Once a motor slot is full of wire, its mouth has to be closed so that no wire can reach the rotor or the steel beside the mouth. Distances are from the motor's axis.

- The mouth is 2.4 mm wide, and the slot behind it begins at 36 mm. The rotor's surface is at 34.65 mm.
- The slot is already lined with 0.25 mm film. Between the lining's legs it is 4.4 mm wide at 36 mm and 5.9 mm wide at 41.5 mm.
- The core is 50 mm long, and the lining stands out 2.5 mm at each end.
- The part is pushed in endwise together with the coils, then varnished.
- Voltage is 230 V. The yearly need is 72,000, at 24 a motor.

A flat strip over the mouth would leave an open seam along each edge, where a wire could touch steel. The wedge is therefore a channel: its rounded back closes the mouth and its two legs lie inside the legs of the lining.

The back begins 36 mm from the axis, so it stays inside the slot and well clear of the rotor. The legs reach to 41.5 mm, which gives more than 3 mm of straight overlap on each side. They spread at the same 7.5° as the slot's walls, so the wires press them against the lining.

Polyester film 0.25 mm thick insulates without taking much room from the copper. It is die-cut and folded to shape. The length is 55 mm, equal to the lining, so the overlap continues past both ends of the core.

CAD program (CadQuery, mm):

```python
"""Slot wedge."""

import math
import cadquery as cq

CORE_L = 50
SLOTS = 24
SLOT_CENTRE = 48
SLOT_R = 4
LINER_T, CUFF, WEDGE_X, WEDGE_LAP = 0.25, 2.5, 38.5, 3
WEDGE_R = SLOT_R - LINER_T - (SLOT_CENTRE - WEDGE_X) * math.sin(math.pi / SLOTS)


def polar(radius, angle):
    return radius * math.cos(math.radians(angle)), radius * math.sin(math.radians(angle))


def pear(*ends):
    """Two round ends (x, diameter), the outer first, joined by their tangents."""
    (far, wide), (near, narrow) = ends
    angle = 90 + math.degrees(math.asin((wide - narrow) / 2 / (far - near)))
    (ax, ay), (bx, by) = [(x + polar(d / 2, angle)[0], polar(d / 2, angle)[1]) for x, d in ends]
    return (
        cq.Workplane("XY", origin=(0, 0, -CUFF))
        .moveTo(ax, ay)
        .threePointArc((far + wide / 2, 0), (ax, -ay))
        .lineTo(bx, -by)
        .threePointArc((near - narrow / 2, 0), (bx, by))
        .close()
    )


def wedged_slot(inset):
    """The room inside a liner, from the wedge's back on."""
    return pear((SLOT_CENTRE, 2 * (SLOT_R - LINER_T - inset)), (WEDGE_X, 2 * (WEDGE_R - inset)))


def wedge(length):
    """A channel of film that shuts the slot's mouth and laps inside the liner's legs."""
    mouth = (
        cq.Workplane("XY", origin=(0, 0, -CUFF))
        .rect(2 * (WEDGE_X + WEDGE_LAP), 4 * SLOT_R)
        .extrude(length)
    )
    return (
        wedged_slot(0)
        .extrude(length)
        .cut(wedged_slot(LINER_T).extrude(length))
        .intersect(mouth)
    )


result = wedge(CORE_L + 2 * CUFF)
```
